This pin is the elbow of a digging arm that works in silty water. It stands still in a fork while the forearm turns on it through 110 degrees.
- Fork: two plates of 12.7 mm with 35 mm holes, inner faces 134 mm apart. The fork's middle is the datum.
- Forearm: two bronze bushes of 35 mm bore, reaching from 23.5 to 66.5 mm on either side of the datum. Each has a rubber lip seal of 33.4 mm free bore in its outermost 4.5 mm, which the pin must enter without cutting it.
- Head: a separate 9.5 mm cap plate with a 25.2 mm hole is welded on and keeps the pin from turning.
- Grease comes from an M10x1 nipple at the other end and must reach the room between the bushes.
- Load: 60 kN across the pin, at slow speed, together with a tilting moment of 3.5 kN m from side loads on the forearm.
- 30 a year.

Bending governs. One fork plate carries half the 60 kN, plus 3.5 kN m over the 147 mm between the plates' middles: 54 kN. It is 30.6 mm from there to the middle of the bush's bore inside the seal, so 1.65 kN m acts on a 35 mm pin: about 395 MPa. Shear is only 60 MPa. That calls for 42CrMo4, turned, hardened against grit, ground to 34.92 mm for the bushes and plated against rust.

The body is 159 mm long, to suit the fork. Beyond it stands a 5 mm cone at 20 degrees, which opens the seals' lips as the pin goes in. At the head, a 25 mm spigot centres the cap plate; its end has a 3 mm chamfer that takes the weld, so the weld can be dressed flush. The spigot is left soft, preheated to about 250 °C for the weld and cooled slowly, because this steel cracks beside a cold weld.

A bore from the tail takes the nipple and leads to a 4 mm cross hole, 72 mm from the tail's tip. That is about 12 mm off the fork's middle, between the bushes. On its way there the hole passes the lip of the seal at the head's side, which sharp edges would nick: both are rounded by 0.5 mm and polished after grinding.

CAD program (CadQuery, mm):

```python
"""Stick pin. z = 0 is the shoulder under the cap plate, 79.7 mm from the fork's middle; the tail points down."""

from math import radians, tan
import cadquery as cq

T10 = 9.53
T13 = 12.7
M10_FINE = (10, 1)
RUN_PLAY = 0.08
PIVOT_D = 35
PIVOT_SPIGOT_D = 25
PIVOT_PROUD = 5
PIVOT_LEAD = 20
CAP_WELD = 3  # the cap is welded from outside only, in a chamfer that is dressed flush
GREASE_AT, GREASE_D, NIPPLE_DEPTH = 72, 4, 10
GREASE_EDGE = 0.5  # the cross hole passes a seal's lip; its edges are polished after grinding
BOOM_W = 134


def tap_drill(d, pitch):
    """The stock drill for a thread: in tenths to 13 mm, in halves above."""
    return round(d - pitch + 0.001, 1) if d - pitch < 13 else round(2 * (d - pitch)) / 2


def blind_thread(d, pitch, depth, drilled):
    """What a tap and its drill take out, down from z = 0; drilled is to the drill's point."""
    core = tap_drill(d, pitch) / 2
    return (
        cq.Workplane("XZ")
        .polyline([(0, 0), (0, -drilled), (core, core / tan(radians(59)) - drilled), (core, -depth), (d / 2, -depth), (d / 2, 0)])
        .close()
        .revolve(360, (0, 0, 0), (0, 1, 0))
    )


TIP_GRIP = BOOM_W + 2 * T13


def pivot_pin_length(grip):
    return round(grip) + PIVOT_PROUD


grip = TIP_GRIP

length, r = pivot_pin_length(grip), (PIVOT_D - RUN_PLAY) / 2
piece = (
    cq.Workplane("XZ")
    .moveTo(0, -length)
    .lineTo(r - PIVOT_PROUD * tan(radians(PIVOT_LEAD)), -length)
    .lineTo(r, PIVOT_PROUD - length)
    .lineTo(r, 0)
    .lineTo(PIVOT_SPIGOT_D / 2, 0)
    .lineTo(PIVOT_SPIGOT_D / 2, T10 - CAP_WELD)
    .lineTo(PIVOT_SPIGOT_D / 2 - CAP_WELD, T10)
    .lineTo(0, T10)
    .close()
    .revolve(360, (0, 0, 0), (0, 1, 0))
)

# grease way
grease_way = (
    blind_thread(*M10_FINE, NIPPLE_DEPTH, GREASE_AT + 8)
    .rotate((0, 0, 0), (1, 0, 0), 180)
    .translate((0, 0, -length))
)
cross_hole = (
    cq.Workplane("XZ", origin=(0, 0, GREASE_AT - length))
    .circle(GREASE_D / 2)
    .extrude(PIVOT_D / 2, both=True)
)
piece = piece.cut(grease_way).cut(cross_hole)
piece = piece.edges().filter(lambda e: abs(e.Center().y) > r - 1).fillet(GREASE_EDGE)  # both mouths of the cross hole

result = piece
```
